One side of a travelling carriage that weighs 900 kg loaded. Positions (back, up) in mm from the front wheel axle:

- Wheel axles, 25 mm: (0, 0), (666, 0). Up to 3 kN per wheel, 22 mm inboard of the plate.
- Shaft bearings with two M10 bolts 90 mm apart: (666, 200) level, (−144, 250) upright.
- Cross beams, 80 mm square: (81, 250), (796, 250), (−209, 628). Each has four M8 threads on a 48 mm square and two 8 mm dowels 56 mm apart, upright.
- Vertical lift guide on the inner face: x = −244, M5 every 120 mm from z = −20 to 340.
- Chain tensioner: M10 bolt, adjustable 65 mm upward from (406, 147).
- End-stop strikers, each with two M10 bolts 36 mm apart, upright: (−284, −12) on the outer face, (791, −12) on the inner face. Each meets a 600 J buffer.
- Lesser fittings, at the places in the program: chain case, wheel sweeps, stops for lift and sideways shift, lever, sensors, covers and the operator's console.
- An electrical cabinet lies flat on the outer face, below z = 66; its cables pass through the plate.
- The table rail's top is at z = −80.
- 40 a year.

The plate holds axles, shafts, beams and guide in one plane, so their positions matter more than stress, except at the front striker. I cut it from one piece of 15 mm aluminium 6061-T6, 1,233 × 730 mm. That thickness gives the M10 bearing bolts 1.5 diameters of thread and the axles a 15 mm seat. That is short for a 25 mm axle, so an M20 nut clamps each axle's 32 mm collar to the plate: the 66 N·m from each wheel would tip it over the collar's edge at 66 / 0.016 = 4.1 kN of clamping, and the whole collar stays seated from 66 × 8 × 0.032 / (0.032² + 0.025²) = 10 kN, which the nut gives easily.

The front striker's buffer pushes 42.5 mm outside the plate's middle. If it stops 600 J in 80 mm, with a force that rises evenly, it peaks at 2 × 600 / 0.08 = 15 kN and bends the plate with 640 N·m. Over the striker's 66 mm height alone that is 640,000 / (66 × 15² / 6) = 259 MPa, close to the 276 MPa at which 6061-T6 yields; the plate above takes a share. A foam buffer can peak higher, so its maker's force curve must be checked before the plate is made.

Laser cutting suits 40 a year and the stepped outline, which rises at the front to reach the upper beam. The holes that locate something, for axles and dowels, are reamed in a jig afterwards.

Beam screws are countersunk into the outer face. The tensioner gets an 11 mm slot. Most cables pass through 50 mm holes, three of them behind the cabinet.

The lower edge stays 35 mm above the rail. The rim is broken by 0.3 mm on both faces. So are six cable holes, where cables would otherwise rub on a sharp edge: the 30 mm hole at (81, 250), which leads the stop buttons' cables into the beam, has no bush, and the rubber bushes in the five 50 mm holes end at least 5 mm short of the inner face. Those stop cables go on through an equal hole in the beam's end plates; their designer is asked to break its edges by 0.3 mm too, before the plates are welded on.

The part in CadQuery (millimetres):

```python
"""Far side plate.

The origin lies on the front wheel's axle, in the outer face. X runs back, Y up (the brief's z) and Z inward through the plate.
"""

import math
import cadquery as cq

CLEAR = {3: 3.4, 4: 4.5, 5: 5.5, 6: 6.6, 8: 9, 10: 11}  # ISO 273 medium
SINK = 2.24  # ISO 10642 head over thread diameter
SLIP = 0.03
EDGE_BREAK = 0.3  # on cut edges that a hand or a cable meets
TABLE_H = 880
BUFFER_Z = 948
STRIKER, STRIKER_FACES, STRIKER_SCREWS = (50, 66, 60), (25, 1150), 36  # blocks on the plate that meet the end stops' buffers
STRIKERS = [(face + way * STRIKER[0] / 2, BUFFER_Z) for face, way in zip(STRIKER_FACES, (1, -1))]
SIDE_T = 15
SIDE_OUTLINE = [(25, 915, 8), (1150, 915, 8), (1150, 1050, 15), (1212, 1070, 20), (1238, 1165, 20), (1238, 1375, 20), (682, 1375, 20), (535, 1392, 15), (478, 1548, 20), (425, 1548, 8), (425, 1645, 15), (98, 1645, 8), (88, 1636, 8), (5, 1636, 8), (5, 1565, 8), (25, 1555, 8)]
SIDE_SPARE_SCREWS = ((13, 1594), (21, 1578))
BEAM_BOLTS = 48
BEAM_BORE = 30
DOWEL_D = 8
DOWEL_PITCH = 56
FRONT_BEAM, REAR_BEAM, PANEL_BEAM = (415, 1210), (1130, 1210), (125, 1588)
WHEEL_D = 160
AXLE_Z = TABLE_H + WHEEL_D / 2
WHEELS = ((334, AXLE_Z), (1000, AXLE_Z))
AXLE_D = 25
SWEEP, SWEEP_Z, SWEEP_SCREWS = (16, 40, 70), TABLE_H + 4, (42, 60)
SWEEP_X = [x + k * (WHEEL_D + SWEEP[0] + 6) / 2 for x, _ in WHEELS for k in (-1, 1)]
TRAVEL_AXIS = (1000, 1160)
TENSIONER, TENSIONER_RISE = (740, 1107), 65
GUARD_SCREWS = ((500, 960), (880, 1070))
GUARD_END_SCREWS = ((1020, 1075), (1076, 1075))
CASE_SCREWS = ((440, 1065), (860, 925), (900, 1200))
FLANGE_BOLTS = 90
GUIDE_L = 400
GUIDE_END = 20
GUIDE_PITCH = 60
GUIDE_HOLES = range(GUIDE_END, GUIDE_L, 2 * GUIDE_PITCH)  # every second hole takes a screw
SENSOR_D = 12
SHIFT_SENSOR = (800, 1330)  # trips within 2 of the end of its range
LIFT_STOPS = ((142, 931), (150, 1439))
SHIFT_STOP = (900, 1330)
REAR_POST = (1191, 1075)
PORT_D, SMALL_PORT_D, BOX_PORTS = 50, 18, ((600, 985), (700, 985), (800, 985))  # cable ways
COVER_PORT = (560, 1210)
BODY_PORT = (780, 1260)
LEVER_PIVOT = (55, 1622)
COVER_WALL = 3
DRAFT = 3
MAIN_RIM = [(58, 1028, 42), (522, 1028, 42), (546, 1090, 12), (672, 1112, 45), (684, 1374, 42), (535, 1392, 15), (478, 1550, 42), (38, 1550, 42)]
BODY_RIM = [(524, 1028, 22), (1212, 1070, 30), (1238, 1165, 40), (1238, 1375, 30), (688, 1375, 22), (676, 1108, 48), (549, 1086, 22)]
COLLAR_CENTRE = (262, 1600)
COLLAR_SIZE = (326, 88)
COVER_BLOCK = (22, 30, 30)
LUG_SCREWS = 18
SENSOR_RAIL = (22, 1540)
SENSOR_RAIL_SCREWS = (50, 70)
LIFT_GUIDE = (90, 920)
LIFT_AXIS = (190, 1210)
POST_SCREWS = (27, 82)
DRIVE_BOX_SCREWS = [(x, z) for x in (405, 1058) for z in (935, 985)]
CONSOLE_FOOT = (60, 1596)
CONSOLE_SCREWS = ((-20, -28), (20, 28))


def polar(start, length, angle):
    return (start[0] + length * math.cos(math.radians(angle)), start[1] + length * math.sin(math.radians(angle)))


def turned(centre, offset, angle=0):
    return polar(polar(centre, offset[0], angle), offset[1], angle + 90)


def square(centre, pitch, angle=0):
    """Four places round a centre; pitch is one size or two."""
    a, b = pitch if isinstance(pitch, tuple) else (pitch, pitch)
    return [turned(centre, (i * a / 2, j * b / 2), angle) for i in (-1, 1) for j in (-1, 1)]


def pair(centre, pitch, angle=0):
    return [polar(centre, k * pitch / 2, angle) for k in (-1, 1)]


def bearing_of(start, end):
    return math.degrees(math.atan2(end[1] - start[1], end[0] - start[0]))


def here(points):
    """Side-view places, measured from the plate's own datum."""
    datum = WHEELS[0]
    return [(p[0] - datum[0], p[1] - datum[1], *p[2:]) for p in points]


def dowels(beam, angle=0):
    return pair(beam, DOWEL_PITCH, angle + 90)


def outline(corners):
    """A closed wire through corners (x, y, radius), anticlockwise."""
    arcs = []
    for k, (x, y, r) in enumerate(corners):
        corner = cq.Vector(x, y)
        come = (corner - cq.Vector(*corners[k - 1][:2])).normalized()
        go = (cq.Vector(*corners[(k + 1) % len(corners)][:2]) - corner).normalized()
        hand, inward = math.copysign(1, come.cross(go).z), (go - come).normalized()
        centre = corner + inward * (r / math.sqrt((1 + come.dot(go)) / 2))
        arcs.append((centre + cq.Vector(come.y, -come.x) * (hand * r), centre - inward * r, centre + cq.Vector(go.y, -go.x) * (hand * r)))
    wire = cq.Workplane("XY").moveTo(arcs[-1][2].x, arcs[-1][2].y)
    for start, middle, end in arcs:
        wire = wire.lineTo(start.x, start.y).threePointArc((middle.x, middle.y), (end.x, end.y))
    return wire.close()


def block_seats(rim, seats):
    """Where cover blocks stand inside a rim, and the way each faces; a seat is (wall number, share of its length)."""
    found = []
    for wall, share in seats:
        start, end = rim[wall][:2], rim[(wall + 1) % len(rim)][:2]
        angle = bearing_of(start, end)
        found.append((turned(start, (share * math.dist(start, end), COVER_WALL / math.cos(math.radians(DRAFT)) + COVER_BLOCK[0] / 2), angle), angle + 90))
    return found


MAIN_SEATS, MAIN_SNAPS, MAIN_LUGS = (block_seats(MAIN_RIM, seats) for seats in ([(3, 0.5)], ((0, 0.32), (6, 0.6)), ((7, 0.13), (7, 0.67))))
BODY_SEATS, BODY_SNAPS = block_seats(BODY_RIM, ((0, 0.91), (2, 0.5))), block_seats(BODY_RIM, [(4, 0.45)])
COLLAR_SEATS = block_seats([square(COLLAR_CENTRE, COLLAR_SIZE)[k] for k in (0, 2, 3, 1)], ((0, 0.4), (2, 0.68)))

beams = here((FRONT_BEAM, REAR_BEAM, PANEL_BEAM))
travel, lift = here((TRAVEL_AXIS, LIFT_AXIS))

# The outline and the cable ways, with their edges broken on both sides
plate = (
    outline(here(SIDE_OUTLINE))
    .pushPoints(beams[:1]).circle(BEAM_BORE / 2)  # the stop buttons' cables pass here without a bush
    .pushPoints(here([COVER_PORT, BODY_PORT, *BOX_PORTS])).circle(PORT_D / 2)  # their bushes end short of the inner face
    .extrude(SIDE_T)
    .faces("|Z").edges().chamfer(EDGE_BREAK)
)

# Plain holes, by diameter
holes = [
    (here(WHEELS), AXLE_D),
    ([travel, lift], BEAM_BORE),
    ([p for beam in beams for p in dowels(beam)], DOWEL_D + SLIP),
    (pair(travel, FLANGE_BOLTS) + pair(lift, FLANGE_BOLTS, 90), 10),
    (here([SHIFT_STOP, *[q for p in STRIKERS for q in pair(p, STRIKER_SCREWS, 90)]]), 10),
    (here([(LIFT_GUIDE[0], LIFT_GUIDE[1] + z) for z in GUIDE_HOLES]), 5),
    (here([p for p, _ in MAIN_SEATS + BODY_SEATS + COLLAR_SEATS]), CLEAR[5]),
    (here([p for p, _ in MAIN_SNAPS + BODY_SNAPS]), 5),
    (here([*SIDE_SPARE_SCREWS, *[q for p, angle in MAIN_LUGS for q in pair(p, LUG_SCREWS, angle + 90)]]), 4),
    (here([LEVER_PIVOT, *LIFT_STOPS]), 8),
    (here(GUARD_SCREWS + GUARD_END_SCREWS + CASE_SCREWS), 6),
    (here([(REAR_POST[0], REAR_POST[1] + z) for z in POST_SCREWS]), CLEAR[6]),
    (here([SHIFT_SENSOR]), SENSOR_D),
    (here(DRIVE_BOX_SCREWS), 6),
    (here([turned(CONSOLE_FOOT, p) for p in CONSOLE_SCREWS]), 8),
    (here([CONSOLE_FOOT]), SMALL_PORT_D),
    (here([(x, SENSOR_RAIL[1]) for x in SENSOR_RAIL_SCREWS]), 6),
]
for places, d in holes:
    plate = plate.pushPoints(places).circle(d / 2)
plate = (
    plate.pushPoints(here([polar(TENSIONER, TENSIONER_RISE / 2, 90)]))
    .slot2D(TENSIONER_RISE + CLEAR[10], CLEAR[10], 90)
    .cutThruAll()
)

# Countersunk holes, from the outer face; the YX plane looks out of it and takes (y, x)
beam_bolts = [p for beam in beams for p in square(beam, BEAM_BOLTS)]
sweep_screws = here([(x, SWEEP_Z + z) for x in SWEEP_X for z in SWEEP_SCREWS])
plate = plate.copyWorkplane(cq.Workplane("YX"))
for places, d in ((beam_bolts, 8), (sweep_screws, 6)):
    plate = plate.pushPoints([(y, x) for x, y in places]).cskHole(CLEAR[d], SINK * d, 90)

result = plate
```
